A drone's foam nose carries a clear camera dome, held by a screwed collar that comes off for service. Foam takes neither screws nor a seal, so a part between them must. Datum: dome centre; x forward along the nose axis.

- Foam bore: 105 mm diameter, from the nose face at x -22 back to a plywood bulkhead at x -52. Bonded to both.
- Collar: 115 mm bore, slides over from the front. Four 2.2 x 9.5 mm thread-forming screws point inward at x -17, at 45° to the vertical, heads seated at radius 59.
- Sponge gasket: radius 53 to 57, 4 mm thick. The dome's rear face is at x -9; squeeze the gasket by about a third.
- Camera gear inside reaches radius 49 at the top and 46 elsewhere.
- No air or rain past the seal.
- 300 a year.

The gasket sets the front face. A third off 4 mm leaves 2.7 mm, so the face lies at x -11.7. Behind it a head of 114.6 mm diameter fills the collar's bore with 0.2 mm of play on the radius and stops against the nose face.

A thin skirt, 1.45 mm thick, runs back through the foam to the bulkhead. Eight windows of 26 x 20 mm let glue through and key it, since nylon alone bonds poorly.

Solid, the head would be needlessly heavy. I hollow it from inside to a 2 mm wall between two 2 mm flanges, and leave 12 mm lands at the screws. There, 6 mm bosses reach inward to radius 47.5, between the places that the camera gear needs. Their 1.7 mm pilot holes end 1.2 mm short of breaking through, so no air gets round the gasket.

An inner groove, radial bosses and windows would need a costly mould; nylon powder printing makes them in one piece.

The part in CadQuery (millimetres):

```python
"""Nose ring, about the dome's centre. Its z points forward, and is the brief's x."""

import cadquery as cq

FIT = 0.2
NOSE_X = -22
DOME_WALL = 1
DOME_SKIRT = 8
COLLAR_R = 59
COLLAR_BORE_R = 57.5
COLLAR_SCREW_X = -17
GASKET_GAP = 2.7
RING_GROOVE_R, RING_FLANGE, RING_LAND = 55.3, 2, 12  # the ring is hollow between its screws
RING_BORE_R, NOSE_BORE_R, RING_BOSS = 51, 52.5, (6, 47.5)  # boss: diameter, radius of its end
BULKHEAD_X = -52
PILOT_D = 1.7  # for thread-forming screws of 2.2
COLLAR_SCREWS = [45 + 90 * k for k in range(4)]
DOME_LIP_X = -DOME_SKIRT - DOME_WALL

seat, outer = DOME_LIP_X - GASKET_GAP, COLLAR_BORE_R - FIT
ring = (
    cq.Workplane("XZ")
    .polyline([(RING_BORE_R, BULKHEAD_X), (NOSE_BORE_R - 0.05, BULKHEAD_X), (NOSE_BORE_R - 0.05, NOSE_X), (outer, NOSE_X),
               (outer, seat - 0.3), (outer - 0.3, seat), (RING_BORE_R, seat)])
    .close()
    .revolve(360, (0, 0, 0), (0, 1, 0))
)

groove = (
    cq.Sketch()
    .circle(RING_GROOVE_R)
    .rect(2 * COLLAR_R, RING_LAND, angle=45, mode="s")
    .rect(2 * COLLAR_R, RING_LAND, angle=-45, mode="s")
)
ring = ring.cut(
    cq.Workplane("XY", origin=(0, 0, NOSE_X + RING_FLANGE))
    .placeSketch(groove)
    .extrude(seat - NOSE_X - 2 * RING_FLANGE)
)

boss = (
    cq.Workplane("YZ", origin=(RING_BOSS[1], 0, COLLAR_SCREW_X))
    .circle(RING_BOSS[0] / 2)
    .extrude(NOSE_BORE_R - RING_BOSS[1])
)
pilot = (
    cq.Workplane("YZ", origin=(COLLAR_R, 0, COLLAR_SCREW_X))
    .circle(PILOT_D / 2)
    .extrude(-(COLLAR_R - RING_BOSS[1] - 1.2))  # blind, so that no air passes the gasket by
)
for turn in COLLAR_SCREWS:
    ring = ring.union(boss.rotate((0, 0, 0), (0, 0, 1), turn))
    ring = ring.cut(pilot.rotate((0, 0, 0), (0, 0, 1), turn))

windows = (
    cq.Workplane("XY", origin=(0, 0, (BULKHEAD_X + NOSE_X) / 2))
    .polarArray(RING_BORE_R, 22.5, 360, 8)
    .box(12, 26, 20)
)
ring = ring.cut(windows)  # windows that key it into the glue

result = ring
```
